People can put a hand through the scanner's slot in the nose of our floor robot, and behind it move the links of a lift. We need a barrier there, 120 a year, which also steadies the two steel towers that carry the links.

Datum: the spray nozzle's axis, on top of the steel base plate, on the centreline. The towers' inner faces are 111 to either side. The towers are 10 thick. Their rear edges slope from 61 behind the axis at the plate to 10 behind it at a height of 45, and run straight up from there, where the towers are 58 wide. The nozzle's hexagon reaches 10 behind the axis. A round tie of the lift sweeps past 24 behind it, at heights of 59 to 102. The slot opens from 7 to 57 above the plate. Another guard closes the nose from 65 upward, about 50 ahead of the nozzle.

The links can push the towers sideways with 290 N in all, at heights of 75 and 195. Agent mist reaches this place.

A plate standing across the gap does both jobs. It is 222 wide, so it fills the space between the towers and is welded to the base plate and to both towers' feet. It stands 14 to 17 behind the nozzle's axis, where the sloping feet are only about 40 high; above that it stands free, 4 behind the towers. So it ties them together up to 40, which is below the lower link pivots at 75, and shortens the free length under the upper pivots from 195 to 155. That is enough: even with all 290 N on one tower at 195, the moment above the weld is 290 x 155 = 45 N m, which makes 47 MPa in the tower's section of 58 x 10, and S235 yields at 235.

The height follows from the slot and the guard ahead. That guard starts at 65, so at 95 the two overlap by 30, and a hand coming through the slot finds no level way over the top.

There are only 14 mm between nozzle and tie. A plate 3 thick takes little of that and is still easy to weld to thicker steel.

It is laser-cut from S235 and powder coated with the frame against the mist. The two upper corners, the only free ones, are rounded to 5.

CAD program (CadQuery, mm):

```python
"""Cross guard. It closes the slot behind the scanner, and braces the towers' feet.
Drawn lying flat, with y as the height above the base plate; z = 0 is its front face, 14 behind the nozzle's axis."""

import cadquery as cq

GUARD = (240, 2, 95)
CROSS_GUARD_T = 3
GIMBAL = 110
CHEEK_Y = GIMBAL + 1

result = (
    cq.Workplane("XY")
    .box(2 * CHEEK_Y, GUARD[2], CROSS_GUARD_T, centered=(True, False, False))
    .edges("|Z and >Y")
    .fillet(5)
)
```
